Two of the four rotors on a 72 g indoor drone turn anticlockwise, seen from above. This propeller lifts the machine there. Its datum is the flat top of the motor's rotor, z = 0, on the motor's axis; sizes in mm.
- Shaft: 1.5 in diameter, plain, ending at z = 6. Nothing else holds or drives the propeller, and a pilot must be able to replace it.
- A ring guard surrounds it, 42.6 inside at z = 2.8. The guard's arms reach z = 0 near the ring.
- A cover hangs over part of the disc from z = 9.6, beyond 13.5 from the axis.
- Thrust 0.6 N at 60,000 rpm, with 2.6 mN·m lasting. A throttle step may reach 10 mN·m.
- It must not be confused with the clockwise one.
- Room air, dust, and touches against walls and carpet.
- 40,000 a year.

Blades that touch walls should bend, not shatter, so they are moulded in nylon.

Four blades, 39.9 mm across, leave about 1.4 mm to the guard. They are up to 8.2 mm wide, cambered and about 0.7 mm thick outboard, with a 0.25 mm trailing edge. The pitch is about 43 mm at 14.5 mm radius.

At 60,000 rpm a blade of some 0.08 g, centred 12 mm out, pulls 0.00008 × 6,283² × 0.012 = 38 N. Over a root of roughly 6.5 mm² that is 6 MPa, before bending. The hub is a closed ring, and a web behind each blade ties it to the central boss.

The shaft enters a tapered mouth, then 5 mm of a 1.48 mm bore with three crush ribs at 1.41 mm. If the bore comes out at 1.515 mm, the ribs, then at 1.445 mm, still grip. After swelling and creep I estimate 12 mN·m at the loosest bore, close to the 10 needed; to be tested.

A raised arrow on the dome shows the direction.

The model, in CadQuery:

```python
"""Propeller CCW."""

import math
import cadquery as cq

SIDES = (0, 90, 180, 270)
HUB_D, HUB_WALL, HUB_SKIRT, HUB_EAVES, HUB_CROWN = 9.3, 1.1, 1.4, 6.8, 9.4
NUB_D, NUB_TOP, BOSS_D, MOUTH_D = 3, 9.9, 3.7, 2.1
ARROW_R, ARROW_W, ARROW_SPAN, ARROW_H = 3, 0.5, 60, 0.1  # the raised arrow on the dome that tells the two hands apart
HUB_WEB = 0.9  # a web ties the root of each blade to the boss
GRIP_D, GRIP_Z, CRUSH_RIBS, CRUSH_D, CRUSH_W = 1.48, 1, 3, 1.41, 0.35  # a tapered mouth leads the 1.5 mm motor shaft in; a land with three crush ribs grips 5 mm of it, also once the nylon has swollen
BLADE = [(2.9, -2.5, 1.8, 2.5, 6, 1.3), (5.5, -2.6, 1.8, 3.7, 6, 0.95), (8.5, -2.7, 1.9, 4.4, 6, 0.75), (11.5, -2.7, 2, 4.3, 5.7, 0.65),
         (14.5, -2.7, 2.2, 3.8, 5.3, 0.6), (17.3, -2.6, 2.5, 3, 4.9, 0.6), (19.9, -2.5, 2.8, 2, 4.5, 0.6)]
BLADE_WALL = 0.6
BLADE_TAIL, BLADE_CAMBER, TIP_CORNER, PROP_FLOOR = 0.25, 0.02, 1, -2  # thickness of the trailing edge; hollow of the face, as a share of the chord


def mirrored(half):
    """A closed outline from its half on +x."""
    return half + [(-x, y) for x, y in reversed(half) if x]


def polar(radius, angle):
    """The point at an angle in degrees on a circle about the origin."""
    return radius * math.cos(math.radians(angle)), radius * math.sin(math.radians(angle))


def around(body):
    """A body repeated on the four sides of the hub."""
    return cq.Workplane().newObject([body.moved(cq.Location((0, 0, 0), (0, 0, 1), side)) for side in SIDES])


def blade_body(upper):
    """What lies under a blade's back (upper), or under its face: a cambered aerofoil with a round nose, thickest at a third of the chord, whose back curves down to a fine edge."""
    wires, rise = [], cq.Vector(0, 0, 1)
    rows = BLADE if upper else [(BLADE[0][0] - 0.2, *BLADE[0][1:]), *BLADE[1:-1], (BLADE[-1][0] + 0.1, *BLADE[-1][1:])]
    for r, ty, tz, ly, lz, thick in rows:
        trail, lead = cq.Vector(r, ty, tz), cq.Vector(r, ly, lz)
        chord, along = (lead - trail).Length, (lead - trail).normalized()
        up, hollow = cq.Vector(0, -along.z, along.y), BLADE_CAMBER * chord
        at = lambda share, high: trail + along * (chord * share) + up * high
        nose = lead + rise * (thick * 0.25)
        if upper:
            curve = cq.Edge.makeBezier([trail + rise * (BLADE_TAIL / up.z), trail + along * 0.05 + rise * (BLADE_WALL * 1.45 / up.z), at(0.25, BLADE_WALL * 0.9 + hollow * 1.6),
                                        at(0.78, thick * 1.45 + hollow * 1.4), nose + cq.Vector(0, -0.06, thick * 0.85), nose])
        else:
            curve = cq.Edge.makeBezier([trail - along * 0.25, at(0.45, hollow * 2.2), at(0.9, hollow * 0.3), lead - along * 0.1 - up * (thick * 0.3), nose + cq.Vector(0, 0.1, 0.05)])
        ends, floor = (curve.startPoint(), curve.endPoint()), PROP_FLOOR - (not upper)
        feet = [cq.Vector(r, p.y + way * 0.06 * (p.z - floor), floor) for p, way in zip(ends, (-1, 1))]
        wires.append(cq.Wire.assembleEdges([curve, cq.Edge.makeLine(ends[1], feet[1]), cq.Edge.makeLine(feet[1], feet[0]), cq.Edge.makeLine(feet[0], ends[0])]))
    return cq.Solid.makeLoft(wires)


def tip_corners():
    """What rounds the two corners of a blade's tip."""
    r, ty, tz, ly, lz, _ = BLADE[-1]
    corners = []
    for y, z, way, sweep_back in ((ty, tz, -1, 0.04), (ly, lz, 1, 0.42)):
        flank = cq.Vector(r - TIP_CORNER * 1.3, y + way * (TIP_CORNER * 1.3 * sweep_back + 0.12), 0)
        tip = cq.Vector(r + 0.12, y - way * TIP_CORNER * 1.3, 0)
        wires = []
        for high in (PROP_FLOOR - 1, z + 2):
            shift = cq.Vector(0.06 * (z - high), way * 0.06 * (z - high), high)
            a, b, c = flank + shift, cq.Vector(r - 0.05, y - way * 0.05, 0) + shift, tip + shift
            far = cq.Vector(r + 2, y + way * 3, high)
            wires.append(cq.Wire.assembleEdges([cq.Edge.makeBezier([a, b, c]), cq.Edge.makeLine(c, far), cq.Edge.makeLine(far, a)]))
        corners.append(cq.Solid.makeLoft(wires))
    return corners


def propeller_bodies():
    """The anticlockwise propeller as seen from above, and the room under it."""
    r, lean = HUB_D / 2, math.tan(math.radians(0.5))
    inner, roof = r - HUB_WALL, HUB_CROWN - HUB_WALL - 0.2
    hem = r + lean * (HUB_EAVES - HUB_SKIRT)  # below it the halves of the mould shut on each other, at 4 degrees
    hub = (
        cq.Workplane("XZ")
        .polyline([(NUB_D / 2, HUB_CROWN), (NUB_D / 2 - 0.1, NUB_TOP), (0, NUB_TOP), (0, PROP_FLOOR),
                   (hem + math.tan(math.radians(4)) * (HUB_SKIRT - PROP_FLOOR), PROP_FLOOR), (hem, HUB_SKIRT), (r, HUB_EAVES)])
        .bezier([(r, HUB_EAVES), (r - 0.3, HUB_CROWN - 0.5), (NUB_D / 2, HUB_CROWN)])
        .close()
        .revolve(360, (0, 0), (0, 1))
    )

    near, far = ARROW_R - ARROW_W / 2, ARROW_R + ARROW_W / 2
    tail_x, tail_y = polar(ARROW_R, -ARROW_SPAN)
    back_x, back_y = polar(ARROW_W / 2, -ARROW_SPAN - 90)
    arrow = (
        cq.Workplane("XY", origin=(0, 0, HUB_EAVES))
        .moveTo(*polar(near, -ARROW_SPAN))
        .threePointArc((tail_x + back_x, tail_y + back_y), polar(far, -ARROW_SPAN))
        .threePointArc(polar(far, -ARROW_SPAN / 2), (far, 0))
        .lineTo(ARROW_R + 1.2 * ARROW_W, 0)
        .lineTo(ARROW_R - 0.3, 2.4 * ARROW_W)
        .lineTo(ARROW_R - 1.2 * ARROW_W, 0)
        .lineTo(near, 0)
        .threePointArc(polar(near, -ARROW_SPAN / 2), polar(near, -ARROW_SPAN))
        .close()
        .extrude(NUB_TOP)
        .intersect(hub.translate((0, 0, ARROW_H)))
    )
    back = hub.union(arrow).union(around(blade_body(True).cut(*tip_corners())))

    # the room under the blades ends at the hub's wall, which is a closed ring
    depth = HUB_EAVES - PROP_FLOOR + 2
    core = cq.Solid.makeCone(r - 0.02 - lean * depth, r - 0.02, depth, cq.Vector(0, 0, PROP_FLOOR - 2))
    faces = around(blade_body(False)).combine().cut(cq.Workplane(obj=core))

    under = (
        cq.Workplane("XZ")
        .polyline([(inner, HUB_EAVES - 0.3), (inner + 0.1, HUB_SKIRT), (25, HUB_SKIRT), (25, PROP_FLOOR - 2), (0, PROP_FLOOR - 2), (0, NUB_TOP + 1), (GRIP_D / 2, NUB_TOP + 1),
                   (GRIP_D / 2, GRIP_Z), (MOUTH_D / 2, 0), (BOSS_D / 2 - 0.1, 0), (BOSS_D / 2 + 0.05, roof)])
        .bezier([(BOSS_D / 2 + 0.05, roof), (inner - 0.2, roof - 0.3), (inner, HUB_EAVES - 0.3)])
        .close()
        .revolve(360, (0, 0), (0, 1))
    )
    web = (
        cq.Workplane("YZ")
        .workplane(offset=BOSS_D / 2 - 0.4)
        .polyline(mirrored([(HUB_WEB / 2 - 0.06, HUB_SKIRT + 0.3), (HUB_WEB / 2 + 0.06, HUB_CROWN)]))
        .close()
        .extrude(inner - BOSS_D / 2 + 0.7)
    )
    for side in SIDES:
        under = under.cut(web.rotate((0, 0, 0), (0, 0, 1), side))
    under = under.union(faces)

    ribs_base = (0, 0, GRIP_Z + 0.1)
    ribs = (
        cq.Workplane("XY", origin=ribs_base)
        .polarArray(GRIP_D / 2, 0, 360, CRUSH_RIBS)
        .rect(CRUSH_W, CRUSH_W)
        .extrude(NUB_TOP + 1)
        .cut(cq.Workplane("XY", origin=ribs_base).circle(CRUSH_D / 2).extrude(NUB_TOP + 1))
    )
    return back, under.cut(ribs)


back, under = propeller_bodies()
result = back.cut(under)
```
